Twelve wound teeth form the stator of an eight-pole servo motor. This is the sheet that each tooth is stacked from. Radii are from the motor's axis.

- Bore radius 37; outside radius 59.1, over which an aluminium housing is shrunk. Each tooth fills 30° and must locate its neighbours.
- Gap field: sinusoidal, 0.85 T peak; up to 333 Hz.
- Coil: wound on the single tooth, 11.5 deep radially and up to 5 thick each side, over 0.25 insulation.
- End caps: pegs of 1.52 at radii 39.2 and 52.1, on the tooth's middle.
- Assembly ring: one 2.34 peg at radius 56.
- An M4 set screw bears on the back at radius 58.4.
- Stack: 32 long, handled as one piece before winding. Its first sheet is a separate part.
- 9.1 million a year.

Nine million sheets call for a progressive die. I use 0.5 mm M400-50A, and the die presses two half-sheared studs of each sheet into the one before, 0.02 tight. The stack leaves the press whole, with no welding or glue.

Tooth flux is 0.85 × 37 × 2 sin 60° / 4 = 13.6 T mm. A tooth 10.5 wide carries it at 1.3 T, and at about 1.5 T beside the inner peg hole. The yoke is 5.8 thick at the joints, where it sees about 1.4 T.

The shoe spans 26°, which leaves a 2.6 slot mouth. Nothing has to be wound through it, since the tooth is wound alone. A 1.2 tongue on one side of the yoke enters a matching groove in the next tooth and stops the joint sliding. A notch in the back, 4.4 wide and 0.7 deep, receives the set screw and locks the stator against turning.

The part in CadQuery (millimetres):

```python
"""Stator lamination."""

from math import cos, radians, sin, tan
import cadquery as cq

STATOR_BORE = 118
SHEET = 0.5
TEETH = 12
STATOR_FIT = 0.2
STATOR_R = (STATOR_BORE + STATOR_FIT) / 2
BORE_R = 37
TOOTH_W = 10.5
SLOT_IN = 39.5
SLOT_OUT = 51.5
SHOE_ANGLE = 13
SHOE_TIP = 1.4
TONGUE = 1.2
BACK_GROOVE = (4.4, 0.7)
PEG_R = 56
PEG_D = 2.4
INTERLOCK = (2, 0.25)           # half-sheared studs that hold a stack together: diameter, height
INTERLOCK_FIT = 0.02
TOOTH_INTERLOCKS = [(43, 0), (48.4, 0)]
CAP_PEG = (1.6, 2)              # hole, length
CAP_PEGS = [(39.2, 0), (52.1, 0)]
LINER_T = 0.25
HALF_PITCH = 180 / TEETH


def polar(r, angle):
    return r * cos(radians(angle)), r * sin(radians(angle))


SLOT_END = SLOT_OUT * tan(radians(HALF_PITCH))
SHOE_CORNER = polar(BORE_R + SHOE_TIP, SHOE_ANGLE)


def tooth_sheet():
    """One sheet of a tooth, along +x: a tongue on one side of the yoke, a groove on the other."""
    half, (groove_w, groove_d) = TOOTH_W / 2, BACK_GROOVE
    middle = (STATOR_R + SLOT_OUT / cos(radians(HALF_PITCH))) / 2
    swing = TONGUE / radians(middle)
    slot_corners = cq.selectors.BoxSelector(
        (SLOT_IN - 1, -half - 1, -SHEET), (SLOT_OUT + 1, half + 1, 2 * SHEET)
    )
    return (
        cq.Workplane("XY")
        .moveTo(*polar(BORE_R, -SHOE_ANGLE))
        .threePointArc((BORE_R, 0), polar(BORE_R, SHOE_ANGLE))
        .lineTo(*SHOE_CORNER)
        .lineTo(SLOT_IN, half)
        .lineTo(SLOT_OUT, half)
        .lineTo(SLOT_OUT, SLOT_END)
        .lineTo(*polar(middle, HALF_PITCH + swing))
        .lineTo(*polar(STATOR_R, HALF_PITCH))
        .threePointArc((STATOR_R, 0), polar(STATOR_R, -HALF_PITCH))
        .lineTo(*polar(middle, -HALF_PITCH + swing))
        .lineTo(SLOT_OUT, -SLOT_END)
        .lineTo(SLOT_OUT, -half)
        .lineTo(SLOT_IN, -half)
        .lineTo(SHOE_CORNER[0], -SHOE_CORNER[1])
        .close()
        .extrude(SHEET)
        .edges("|Z").edges(slot_corners).fillet(2 * LINER_T)
        .cut(cq.Workplane("XY").box(2 * groove_d, groove_w, 4 * SHEET).translate((STATOR_R, 0, 0)))
        .faces(">Z").workplane(origin=(0, 0, SHEET))
        .pushPoints([(PEG_R, 0)]).hole(PEG_D)
        .pushPoints(CAP_PEGS).hole(CAP_PEG[0])
    )


d, high = INTERLOCK
studs = cq.Workplane("XY").pushPoints(TOOTH_INTERLOCKS).circle((d + INTERLOCK_FIT) / 2).extrude(-high)
recesses = (
    cq.Workplane("XY", origin=(0, 0, SHEET - high))
    .pushPoints(TOOTH_INTERLOCKS)
    .circle(d / 2)
    .extrude(high)
)

result = tooth_sheet().union(studs).cut(recesses)
```
